On a light vehicle's driven rear axle, this piece joins a 60 x 4 mm steel axle tube to the side of the gear case. With the case's face as datum, the case has a 60 mm bore, four M10 threads on a 96 mm circle, and two 8 mm dowels on the same circle, midway between threads and standing out 10 mm. The tube starts 11.5 mm from the face, and a 30 mm drive shaft runs through the middle. A 30 x 52 x 7 mm oil seal must sit here, reaching 2.5 mm into the case's bore. Bending reaches 2.4 kN m over bumps, and the motor's reaction twists the joint with 315 N m. The axle also carries a welded trailing arm on each side of the case; with one rear wheel off the ground, the arms twist the joint with up to 1.9 kN m. The far end of the tube carries the wheel hub, which must run true to the case. Road spray outside, oil inside. 400 a year.

Welding pulls a flange out of square, and here the wheel's alignment depends on it. So I saw a plain ring from S355 hollow bar, 122 mm outside with a 40 mm bore, and weld it to the tube. Face, spigot, seal seat and holes are machined afterwards, in line with the tube's far end.

The spigot is 59.95 mm across and 2.5 mm long, and centres the axle in the case. The 52 mm seal seat is sunk 7 mm from its end, and the 40 mm bore leaves a shoulder behind the seal and 5 mm round the shaft.

At 2.4 kN m the most loaded bolt sees up to 13.4 kN, well under an M10's preload. That force, 18 mm outside the tube, bends the 11.5 mm flange to about 230 MPa. The dowels take the twist, so the bolts' 11 mm holes can be loose. On 8 mm dowels the motor's 315 N m over 96 mm is 3.3 kN each, or 65 MPa in shear. But the arms' 1.9 kN m is 19.8 kN each, or 394 MPa, too much for unhardened 8 mm dowels. So the flange has 12 mm dowel holes, for hardened 12 mm dowels, which see 175 MPa. I ask the case's designer for these dowels, in 12 mm holes at the same places and still standing out 10 mm; the flange doesn't fit the case's 8 mm ones.

CAD program (OpenSCAD, mm):

```openscad
// Axle flange. Its face, spigot, seal seat and holes are cut after welding, in line with the tube's far end.

$fn = 192;
eps = 0.01;

CLEAR_10 = 11;
AXLE_PCD = 96;
AXLE_SEAL = [52, 7];  // diameter, width
LEAD_IN = 0.8;

FLANGE_T = 11.5;
PILOT_DEPTH = 2.5;
AXLE_PILOT = 60;
FLANGE_D = AXLE_PCD + 26;
FLANGE_BORE = 40;
DOWEL_D = 12;

spigot = AXLE_PILOT / 2 - 0.025;
seal = AXLE_SEAL[0];
width = AXLE_SEAL[1];

// Holes through the flange, evenly spaced on a pitch circle.
module holes(count, diameter, d, first = 0) {
    for (k = [0 : count - 1])
        rotate([0, 0, first + 360 * k / count])
            translate([diameter / 2, 0, -eps])
                cylinder(d = d, h = FLANGE_T + 2 * eps);
}

// Flange, spigot and seal seat, as corners (radius, z) turned about Z.
module turned() {
    rotate_extrude()
        polygon([
            [FLANGE_BORE / 2, FLANGE_T],
            [FLANGE_BORE / 2, width - PILOT_DEPTH],
            [seal / 2, width - PILOT_DEPTH],
            [seal / 2, LEAD_IN - PILOT_DEPTH],  // the chamfer at the mouth of the seal seat
            [seal / 2 + LEAD_IN, -PILOT_DEPTH],
            [spigot - LEAD_IN, -PILOT_DEPTH],
            [spigot, LEAD_IN - PILOT_DEPTH],
            [spigot, 0],
            [FLANGE_D / 2, 0],
            [FLANGE_D / 2, FLANGE_T]
        ]);
}

difference() {
    turned();
    holes(4, AXLE_PCD, CLEAR_10, 45);
    holes(2, AXLE_PCD, DOWEL_D);  // for hardened dowels: they carry the twist between the trailing arms
}
```
